Inside the mouth of a 50 mm air cylinder we need an anchor for the gun's front half, which also stops the piston. Datum: the rear face of the circlip that holds it, x rearwards.

The cylinder is counterbored to 51 mm as far as x = 7, where it narrows to 50 mm. Two M6 screws come from the front, 18 mm to each side of the axis, and end at x = 6.3. Tightened to 5 Nm, they pull with about 4.2 kN each. The piston arrives from behind at about 2 m/s with up to 1.5 kN and meets a 2 mm rubber washer, 50.5 mm outside and 28 mm inside, bonded to the rear face.

Return springs 25 mm across run through the middle. They are long and slender, slide 74 mm at the piston end and may bow sideways. Greasy air, some condensation. Quantity: 1,000 a year.

The screws decide the material: 4.2 kN on a short M6 thread asks for steel, so the ring is turned from C45, drilled, tapped and blackened.

It is 7 mm thick, which fills the space between circlip and step. The screws engage 6.3 mm, just over one diameter, and their tips end 0.7 mm below the rear face, away from the rubber. The outside is 50.8 mm, an easy fit in the 51 mm counterbore, with 0.5 mm chamfers.

The bore has two jobs. It must pass the springs and also steady them, since nothing else holds their middle. I make it 26 mm at the waist, 0.5 mm clear of the coils all round, and crown it to 28 mm at both faces. A bowed spring then leans on a smooth curve and has no edge to catch a coil. Between the screw holes and the bore this leaves 2 mm at the waist and 1 mm at the faces.

CAD program (OpenSCAD, mm):

```openscad
// Retaining ring.

$fn = 96;

EDGE = 0.5;
SCREW_D = 6;
SCREW_Y = 18;
RING_D = 50.8;  // the retaining ring is the piston's front stop
RING_T = 7;
RING_BORE = 26;  // its crowned bore steadies the springs
RING_MOUTH = 28;

eps = 0.01;

// Bore crown: an arc through both mouths and the narrowest point
crown_h = (RING_MOUTH - RING_BORE) / 2;
crown_r = (pow(RING_T / 2, 2) + pow(crown_h, 2)) / (2 * crown_h);
crown_a = asin(RING_T / 2 / crown_r);
crown_steps = 32;

// Half section, radius along x and thickness along y
module ring_profile() {
    crown = [
        for (i = [0 : crown_steps])
            let (a = crown_a * (2 * i / crown_steps - 1))
            [RING_BORE / 2 + crown_r * (1 - cos(a)), RING_T / 2 + crown_r * sin(a)]
    ];
    polygon(concat(crown, [
        [RING_D / 2 - EDGE, RING_T],
        [RING_D / 2, RING_T - EDGE],
        [RING_D / 2, EDGE],
        [RING_D / 2 - EDGE, 0]
    ]));
}

module ring() {
    rotate([0, 90, 0])
        rotate_extrude($fn = 192)
            ring_profile();
}

module screws() {
    for (y = [SCREW_Y, -SCREW_Y])
        translate([-eps, y, 0])
            rotate([0, 90, 0])
                cylinder(d = SCREW_D, h = RING_T + 2 * eps);
}

difference() {
    ring();
    screws();
}
```
